Inside a swivelling hand riveter a link carries the push from the lever to a rocker in the head, up to 5.5 kN, while the head may be turned to any angle about the link's length. At the datum end it presses into a spherical cup of 7 mm, behind whose centre two 3 mm pins leave a slot 5.2 mm wide, 2.9 mm back, to hold it when the lever returns; the rocker swings about 30° along that slot. The other end turns on a 7.9 mm pin 52.8 mm away, between lever walls 16 mm apart, and between them the link passes a 10 mm bore, 26 mm long, into which it is fed cup end first and in which it strays up to 1.2 mm sideways. It runs in grease, and 100,000 are made a year.

One end has to turn every way and the other only about a pin, so the rod has a ball and an eye. It is cold formed in 42CrMo4, the ball and neck are turned, the eye is reamed, and the whole is hardened.

The ball is 6.88 mm, 0.12 mm under its cup, and passes the 10 mm bore at assembly. Behind it the neck is 5 mm, to run between the retaining pins with 0.1 mm a side. This is the weakest section: 5500 / 19.6 = 280 MPa in compression. Past the pins it flares to a 7 mm shank, which leaves 1.5 mm a side in the bore for the sideways stray. Buckling, near 88 kN by Euler's formula for a 7 mm shank of this length, doesn't govern.

The eye is 14 mm across, flattened to 8 mm, with 3 mm of steel round the middle of its hole and, as the knob is round, 1.7 mm at the flats. It is narrower than the space between the lever's walls, so it can float along the pin as the head turns.

The part in CadQuery (millimetres):

```python
"""Rod."""

from math import asin, atan2, cos, degrees, radians, sin, sqrt, tan
import cadquery as cq

JOINT_ANGLE = 45
OPEN = 30
LEVER_PIVOT = cq.Vector(52, 92.5)
ROCKER_PIVOT = cq.Vector(12.5, 56.5)
PLAY = 0.12  # of the hardened, unground pins, ball and jaws, which run in molybdenum grease
CRANK_ARM, CRANK_LEAD, TAIL_ARM = 17.6, 17, 18.8  # the lead is in degrees past square to the swivel's axis, when locked
CRANK_D = 8
ROD_D, EYE_D, EYE_W, NECK_D, NECK_L, NECK_BLEND, NECK_FLARE = 7, 14, 8, 5, 7, 1.5, 2
CUP_D = 7


def polar(length, angle):
    return cq.Vector(length * cos(radians(angle)), length * sin(radians(angle)))


ROD_TRAVEL = CRANK_ARM * (sin(radians(CRANK_LEAD)) + sin(radians(OPEN - CRANK_LEAD)))
TAIL_LEAD = degrees(asin(ROD_TRAVEL / 2 / TAIL_ARM))  # half of the rocker's swing
CRANK, TAIL = LEVER_PIVOT + polar(CRANK_ARM, JOINT_ANGLE - 90 - CRANK_LEAD), ROCKER_PIVOT + polar(TAIL_ARM, JOINT_ANGLE - 90 - TAIL_LEAD)
ROD_L = (CRANK - TAIL).Length
ROD_BALL_R = (CUP_D - PLAY) / 2


def blend_center(ball_r, neck_r):
    """Centre of the blend between a ball and a neck, from the ball's middle."""
    x = neck_r + NECK_BLEND
    return x, sqrt((ball_r + NECK_BLEND) ** 2 - x**2)


def rod_section():
    """Half of it: ball, neck, shank and the knob that is flattened to an eye."""
    neck_r, rod_r, eye_r = NECK_D / 2, ROD_D / 2, EYE_D / 2
    ball_x, ball_y = blend_center(ROD_BALL_R, neck_r)
    ball_k = ROD_BALL_R / (ROD_BALL_R + NECK_BLEND)
    eye_x, eye_y = blend_center(eye_r, rod_r)
    eye_k = eye_r / (eye_r + NECK_BLEND)
    flare = atan2(rod_r - neck_r, NECK_FLARE)
    setback = NECK_BLEND * tan(flare / 2)
    return (
        cq.Workplane("XZ")
        .moveTo(0, -ROD_BALL_R)
        .threePointArc((ROD_BALL_R, 0), (ball_x * ball_k, ball_y * ball_k))
        .tangentArcPoint((neck_r, ball_y), relative=False)
        .lineTo(neck_r, NECK_L - setback)
        .tangentArcPoint((neck_r + setback * sin(flare), NECK_L + setback * cos(flare)), relative=False)
        .lineTo(rod_r, NECK_L + NECK_FLARE)
        .lineTo(rod_r, ROD_L - eye_y)
        .tangentArcPoint((eye_x * eye_k, ROD_L - eye_y * eye_k), relative=False)
        .threePointArc((eye_r, ROD_L), (0, ROD_L + eye_r))
        .close()
    )


# Along z, from the middle of its ball to its eye
rod = (
    rod_section()
    .revolve(360, (0, 0, 0), (0, 1, 0))
    .intersect(cq.Workplane("XY").box(2 * EYE_D, EYE_W, 3 * ROD_L))
    .cut(cq.Workplane("XZ", origin=(0, 0, ROD_L)).circle(CRANK_D / 2).extrude(EYE_D / 2, both=True))
)

result = rod
```
